- Last shell of a robot arm, between wrist and tool. Datum: the wrist coupling's middle plane; distances toward the tool. The wrist is Ø90.
- Coupling: V-rim Ø72, neck Ø66, bore Ø56, 12 hollows, a 2.5 mm pin on Ø61. Its clamp reaches to 6.2, and the rubber band round it to 6.9. An O-ring, 67×2.65, lies round the hollows on a land at 1.45.
- Circuit board, Ø51, two M2.5 screws on Ø42, mounted off a face at 11 that takes its heat. Leads come through the middle.
- Force sensor disc, Ø69×8, seated at 27 with six M4 on Ø61.
- Lip seal, Ø69 outside, 3 mm wide, at the open end, from 53.5 to 56.5.
- Keypad, 42×41 mm, on one side, centred at 33 and glued on round its rim. It needs a flat seat 38 mm from the axis, three 2.5 mm locating posts and a way in for its lead.
- Two sockets, M10×1 and M8×1, at 47.5, each 90° from the keypad.
- 70 Nm peak; water jets.
- 1,500 a year.

The inside is a row of round bores, so the body can be turned from 6061-T6 bar and then milled on its sides. Board, sensor and seal go in from the open end.

Behind the coupling an 8 mm floor with a Ø34 hole passes the leads and takes the board's heat. The room for the board is Ø53, and at 27 mm it steps out to Ø69. That step is the sensor's seat, with six M4 threads in the thick wall behind it. The Ø69 bore runs on to the end at 57 mm and holds the lip seal too.

The keypad lies in a pocket of 44.5×45 mm. Its floor leaves 3.5 mm to the Ø69 bore, and one post's hole breaks through there. Toward the tool the pocket runs out as a flat. A Ø10 hole brings the pad's lead into the board's room. Its Ø13 mouth, sunk 1.5 mm, reaches 1 mm past the sensor's seat and leaves only 2 mm to the Ø69 bore. The hole itself leaves a skin of 0.5 mm behind the seat, so it is milled, not drilled, lest the seat bulge. The glue round the pad's rim must run unbroken, for it alone keeps water out of this hole and the post's. The sockets have spot faces 43.5 mm from the axis, with 9 mm of wall to thread into.

The model, in FreeCAD:

```python
"""Tool body. z = 0 is the coupling's middle plane; the tool lies toward -Z, and the keypad toward +X."""

import math
import FreeCAD as App
import Part
from FreeCAD import Vector

R, BAND = 45, 7  # housing
RIM, RIM_EDGE, BORE, NECK_FILLET, TEETH = 36, 3, 28, 1.2, 12  # coupling
PITCH = {2: 0.4, 2.5: 0.45, 3: 0.5, 4: 0.7, 5: 0.8, 6: 1}
LEAD_IN = 0.5
FLANK = math.tan(math.radians(30))
V_DEPTH = 3
HOLLOW_FACE, HOLLOW_DEPTH = 0.5, 1.9
HOLLOW_LAND = -1.45
SEAL_STEP = 2.5
KEY_TOOTH = 3  # one tooth is this much wider, and takes the pin that clocks the coupling
KEY_PIN = 2.5
KEY_PIN_DEPTH = 5
# what follows from the sizes above
NECK = RIM - V_DEPTH
STEP = RIM - SEAL_STEP
KEY_PIN_AT = (BORE + NECK) / 2
TOOL_BODY = 57
TOOL_BORE, TOOL_ROOM, TOOL_FLOOR, TOOL_WAY = 34.5, 26.5, 11, 17
SENSOR_SEAT = 27
SENSOR_CIRCLE = 30.5
SENSOR_SCREW = 4
SENSOR_SCREW_ANGLE = 30
TOOL_BOARD_CIRCLE = 21
TOOL_BOARD_THREAD = 5.8
SOCKET_AT, SOCKET_FACE = 47.5, 43.5
DATA_SOCKET = dict(thread=10, barrel=11, angle=270)
SIGNAL_SOCKET = dict(thread=8, barrel=9, angle=90)
PAD_AT, PAD_FLOOR, PAD_POCKET, PAD_POCKET_CORNER = 33, 38, (44.5, 45), 9.5
PAD_FLAT = 6  # from so far past the pad's middle, the pocket's floor runs out as a flat
PAD_POST = 2.5
PAD_POSTS, PAD_LEAD, PAD_LEAD_HOLE, PAD_LEAD_SPOT = [(0, 15.5), (-8.4, -15), (8.4, -15)], -11.5, 10, (13, 1.5)

ORIGIN, Z_AXIS = Vector(0, 0, 0), Vector(0, 0, 1)


def corners(profile):
    """A turned outline with its chamfers drawn. Points are (r, z), (r, z, chamfer) or (r, z, 0, radius of the arc that ends there)."""
    out = []
    for k, (r, z, *more) in enumerate(profile):
        if more and more[0]:
            for r1, z1, *_ in (profile[k - 1], profile[(k + 1) % len(profile)]):
                part = more[0] / math.hypot(r1 - r, z1 - z)
                out.append((r + (r1 - r) * part, z + (z1 - z) * part, 0))
        else:
            out.append((r, z, more[1] if len(more) > 1 else 0))
    return out


def section(profile):
    points = corners(profile)
    edges = []
    for a, b in zip(points[-1:] + points, points):
        start, end, radius = Vector(a[0], 0, a[1]), Vector(b[0], 0, b[1]), b[2]
        if radius:
            dr, dz = b[0] - a[0], b[1] - a[1]
            chord = math.hypot(dr, dz)
            rise = (radius - math.sqrt(radius**2 - chord**2 / 4)) / chord
            middle = (start + end) * 0.5 + Vector(-dz * rise, 0, dr * rise)
            edges.append(Part.Arc(start, middle, end).toShape())
        else:
            edges.append(Part.LineSegment(start, end).toShape())
    return Part.Face(Part.Wire(edges))


def turned(profile):
    return section(profile).revolve(ORIGIN, Z_AXIS, 360)


def drilled(d, z0, z1):
    return Part.makeCylinder(d / 2, abs(z1 - z0), Vector(0, 0, min(z0, z1)))


def tapped(d, z, depth):
    """A blind thread from z upward, with its tap drill and the drill's point."""
    pitch = PITCH[d]
    core, end = (d - pitch) / 2, z + depth + 2 * pitch
    return turned([(0, z), (d / 2, z), (d / 2, z + depth), (core, z + depth), (core, end), (0, end + core * math.tan(math.radians(20)))])


def shift(x, y, z):
    return App.Placement(Vector(x, y, z), App.Rotation())


def polar(radius, angle, z=0):
    return App.Placement(ORIGIN, App.Rotation(Z_AXIS, angle)) * shift(radius, 0, z)


def placed(shape, placement):
    return shape.transformed(placement.toMatrix())


def hollowed_rim():
    """From the fillet on the shoulder under the band over the V-rim to the bore."""
    return [(NECK + NECK_FILLET, -BAND), (NECK, NECK_FILLET - BAND, 0, NECK_FILLET), (NECK, -RIM_EDGE - V_DEPTH * FLANK), (RIM, -RIM_EDGE),
            (RIM, HOLLOW_LAND), (STEP, HOLLOW_LAND), (STEP, HOLLOW_FACE), (BORE, HOLLOW_FACE)]


def flank_width(z, tooth):
    """Half the width of a tooth, or of its hollow, at height z."""
    return (z - HOLLOW_FACE + HOLLOW_DEPTH) / FLANK + (KEY_TOOTH / 2 if tooth == 0 else 0)


def hollows():
    out, low, high = [], HOLLOW_FACE - HOLLOW_DEPTH, HOLLOW_FACE + 1
    for k in range(TEETH):
        foot, top = flank_width(low, k), flank_width(high, k)
        vee = [(-foot, low)] * (k == 0) + [(foot, low), (top, high), (-top, high)]
        outline = Part.makePolygon([Vector(BORE - 2, y, z) for y, z in vee + vee[:1]])
        hollow = Part.Face(outline).extrude(Vector(RIM - BORE + 3, 0, 0))
        out.append(placed(hollow, polar(0, k * 360 / TEETH)))
    return out


KEY_PIN_FOOT = HOLLOW_FACE - HOLLOW_DEPTH - KEY_PIN_DEPTH


def key_pin_seat():
    return placed(drilled(KEY_PIN, KEY_PIN_FOOT, HOLLOW_FACE), shift(KEY_PIN_AT, 0, 0))


# the pad's x runs toward -Y, its y toward -Z
PAD_PLACE = App.Placement(Vector(PAD_FLOOR, 0, -PAD_AT), App.Rotation(Vector(0, -1, 0), Vector(0, 0, -1), Vector(1, 0, 0), "ZXY"))


def pad_pocket():
    width, height = PAD_POCKET
    pocket = Part.makeBox(width, height, R, Vector(-width / 2, -height / 2, 0))
    pocket = pocket.makeFillet(PAD_POCKET_CORNER, [e for e in pocket.Edges if e.BoundBox.ZLength > R / 2])
    flat = Part.makeBox(2 * R, R, R, Vector(-R, PAD_FLAT, 0))
    return placed(pocket.fuse(flat).removeSplitter(), PAD_PLACE)


def socket_place(socket):
    return polar(SOCKET_FACE, socket["angle"], -SOCKET_AT) * App.Placement(ORIGIN, App.Rotation(Vector(0, 1, 0), 90))


def tool_body_profile():
    return [(TOOL_BORE, -TOOL_BODY, LEAD_IN), (R, -TOOL_BODY, 1.2), (R, -BAND, 0.3), *hollowed_rim(), (BORE, -3), (TOOL_WAY, -3, LEAD_IN), (TOOL_WAY, -TOOL_FLOOR, LEAD_IN),
            (TOOL_ROOM, -TOOL_FLOOR), (TOOL_ROOM, -SENSOR_SEAT, LEAD_IN), (TOOL_BORE, -SENSOR_SEAT)]


body = turned(tool_body_profile())
for hollow in hollows():
    body = body.cut(hollow)
body = body.cut(key_pin_seat())
body = body.cut(pad_pocket())
for x, y in PAD_POSTS:
    body = body.cut(placed(drilled(PAD_POST + 0.1, -5, 0), PAD_PLACE * shift(x, y, 0)))
for hole in (drilled(PAD_LEAD_HOLE, TOOL_ROOM - PAD_FLOOR - 2, 0), drilled(PAD_LEAD_SPOT[0], -PAD_LEAD_SPOT[1], 0)):
    body = body.cut(placed(hole, PAD_PLACE * shift(0, PAD_LEAD, 0)))
for socket in (DATA_SOCKET, SIGNAL_SOCKET):
    for hole in (drilled(socket["thread"], -12, 0), drilled(socket["barrel"] + 1, 0, 5)):
        body = body.cut(placed(hole, socket_place(socket)))
for k in range(6):
    body = body.cut(placed(tapped(SENSOR_SCREW, -SENSOR_SEAT, 9.5), polar(SENSOR_CIRCLE, SENSOR_SCREW_ANGLE + k * 60)))
for angle in (90, 270):
    body = body.cut(placed(tapped(2.5, -TOOL_FLOOR, TOOL_BOARD_THREAD), polar(TOOL_BOARD_CIRCLE, angle)))

result = body.removeSplitter()
Part.show(result)
```
